Joins a drone's front arm to two frame beams.
- Datum: centre of the arm's seat; x outward, y aft, z up (left side). The arm points 36.5° forward of x.
- Arm root: four M6 on a 38 mm square, rolled 18° about the arm's axis, one way on the left of the aircraft and the other way on the right. Cables need a 32 mm way through.
- Side beam: starts at y = 50, outer face x = 9, 3 mm web, cell 9.5 x 62 mm.
- Cross beam: starts at x = -50, outer face y = -26, 3 mm web, cell 25 x 62 mm.
- Both webs have M6 clearance holes 60 and 85 mm from the datum, at z = -21, 0, 21.
- Leg socket below: M6 at (-42, -19) and (2, 43), 30 mm under the datum.
- Load: 490 N upward, 826 mm out along the arm.
- 800 a year, outdoors, fertiliser dust.

The load makes 490 x 0.826 = 405 N m at the seat, of which 405 x cos 36.5° = 325 N m bends the cross beam. I fill each beam's cell with a tongue reaching 93 mm from the datum. Six M6 then share the moment, 2.9 kN on the worst one.

Everything but the holes is constant in height, so an extruded 6061-T6 profile sawn to 60 mm gives the shape, and 800 a year carries the die. The cross tongue is hollow, with 7 mm left on the screwed side for thread and 3.5 mm elsewhere. The side tongue is solid, 9 mm thick.

The seat is 20 mm thick for M6 threads 13 mm deep. It gets both rolled hole patterns, eight holes, and the leg socket's threads are in top and bottom. The same piece turned over therefore fits the other side. The cable bore is milled square to the seat.

CAD program (build123d, mm):

```python
"""Front corner."""

import math
from build123d import *

PITCH = {3: 0.5, 4: 0.7, 5: 0.8, 6: 1, 8: 1.25, 10: 1.5}
TAP_DRILL = {3: 2.5, 4: 3.3, 5: 4.2, 6: 5, 8: 6.8, 10: 8.5}
PAD_X, PAD_Y = 188, 269  # where each arm's axis meets the frame
FRONT_SWEEP = 36.5
FOLD_CANT = 18  # front arms fold back and down, rear arms forward and up
BEAM_WALL = 3
BEAM_SKIN = 2
SIDE_X = 197
SIDE_BOX = 14.5
CROSS_Y, CROSS_FLANGE = 295, 30  # outer face of a cross member
CORNER_H, CORNER_PAD, CORNER_ROOT, TONGUE_WALL, TONGUE_PLAY = 60, 20, 14, 7, 0.5
SIDE_TONGUE, CROSS_TONGUE = (cell - BEAM_WALL - BEAM_SKIN - TONGUE_PLAY for cell in (SIDE_BOX, CROSS_FLANGE))  # the tongues fill the cells
CORNER_STEP, CORNER_END = 50, 93  # from the pad's middle to the beam's end and the tongue's end
TONGUE_SCREWS = [(s, z) for s in (60, 85) for z in (-21, 0, 21)]
SOCKET_SCREWS = [(-42, -19), (2, 43)]
ROOT_BORE = 32
ROOT_BOLTS = 19


def polar(r, angle):
    return r * math.cos(math.radians(angle)), r * math.sin(math.radians(angle))


def outline(points, plane=Plane.XY):
    """A face through the points (u, v) or (u, v, corner radius), on the plane."""
    corners, count = [], len(points)
    for k, p in enumerate(points):
        at, before, after = (Vector(q[0], q[1]) for q in (p, points[k - 1], points[(k + 1) % count]))
        if len(p) < 3 or not p[2]:
            corners.append((at,))
            continue
        a, b = (before - at).normalized(), (after - at).normalized()
        half = math.acos(a.dot(b)) / 2
        reach = p[2] / math.tan(half)
        corners.append((at + a * reach, at + (a + b).normalized() * (p[2] / math.sin(half) - p[2]), at + b * reach))
    edges = []
    for corner, following in zip(corners, corners[1:] + corners[:1]):
        if len(corner) == 3:
            edges.append(Edge.make_three_point_arc(*corner))
        if (following[0] - corner[-1]).length > 1e-6:
            edges.append(Edge.make_line(corner[-1], following[0]))
    face = Face(Wire(edges))
    return plane * (face if face.normal_at().Z > 0 else -face)


def rect(u0, u1, v0, v1, r=0):
    return [(u0, v0, r), (u1, v0, r), (u1, v1, r), (u0, v1, r)]


def at_z(z):
    return Plane.XY.offset(z)


def spun(points, axis=Axis.Z):
    """A solid of revolution from (radius, height) points."""
    return Solid.revolve(outline(points, Plane.XZ), 360, Axis.Z).moved(Plane(axis.position, z_dir=axis.direction).location)


def rod(d, start, end):
    way = Vector(end) - Vector(start)
    return Solid.make_cylinder(d / 2, way.length, Plane(start, z_dir=way))


def drilled(d, depth, spots, way):
    """Plain holes from each spot along the way."""
    add([rod(d, spot, Vector(spot) + Vector(way).normalized() * depth) for spot in spots], mode=Mode.SUBTRACT)


def tapped(size, depth, spots, way):
    """Blind threads at their major diameter, with the tap drill's run-out below."""
    core, floor = TAP_DRILL[size] / 2, depth + 2.5 * PITCH[size]
    shape = [(0, 0), (size / 2, 0), (size / 2, depth), (core, depth), (core, floor), (0, floor + 0.6 * core)]
    add([spun(shape, Axis(spot, way)) for spot in spots], mode=Mode.SUBTRACT)


WEST = (-1, 0, 0)
AFT = (0, 1, 0)


def root_bolts(cant):
    """The hinge root's four bolts, across and up, when it is canted."""
    return [polar(ROOT_BOLTS * math.sqrt(2), 45 + 90 * k + cant) for k in range(4)]


def corner_section(sweep):
    """Section of a corner: a pad square to the arm, and a tongue that fills each beam's cell."""
    side, cross, slope = SIDE_X - PAD_X, PAD_Y - CROSS_Y, math.tan(math.radians(sweep))
    back = CORNER_PAD / math.cos(math.radians(sweep))
    web_x, web_y, step, end = side - BEAM_WALL, cross + BEAM_WALL, CORNER_STEP - 0.3, CORNER_END
    inner_x, inner_y, waist = web_x - SIDE_TONGUE, web_y + CROSS_TONGUE, cross + 22
    plan = [(cross * slope, cross, 1), (26 * slope, 26, 1), (side, 34, 4), (side, step, 0.5), (web_x, step, 0.5), (web_x, end, 1.5), (inner_x, end, 1.5),
            (inner_x, step, 0.5), (side - CORNER_ROOT, step, 0.5), (side - CORNER_ROOT, (side - CORNER_ROOT + back) / slope, 3),
            (waist * slope - back, waist, 3), (8 - step, waist, 3), (2 - step, inner_y, 3), (-end, inner_y, 1.5), (-end, web_y, 1.5), (-step, web_y, 0.5), (-step, cross, 0.5)]
    plane = at_z(-CORNER_H / 2)
    return (outline(plan, plane) - outline(rect(3.5 - end, -step, web_y + TONGUE_WALL, inner_y - 3.5, 1), plane)).face()


sweep = FRONT_SWEEP

out, across = Vector(*polar(1, -sweep)), Vector(*polar(1, 90 - sweep))
with BuildPart() as corner:
    extrude(corner_section(sweep), CORNER_H)
    drilled(ROOT_BORE, CORNER_PAD + 6, [(0, 0, 0)], -out)
    tapped(6, 13, [across * u + Vector(0, 0, v) for cant in (FOLD_CANT, -FOLD_CANT) for u, v in root_bolts(cant)], -out)  # one set for each side of the aircraft
    drilled(6, SIDE_TONGUE, [(SIDE_X - PAD_X - BEAM_WALL, s, z) for s, z in TONGUE_SCREWS], WEST)
    drilled(6, TONGUE_WALL, [(-s, PAD_Y - CROSS_Y + BEAM_WALL, z) for s, z in TONGUE_SCREWS], AFT)
    for side in (1, -1):
        tapped(6, 14, [(x, y, side * CORNER_H / 2) for x, y in SOCKET_SCREWS], (0, 0, -side))

result = corner.part
```
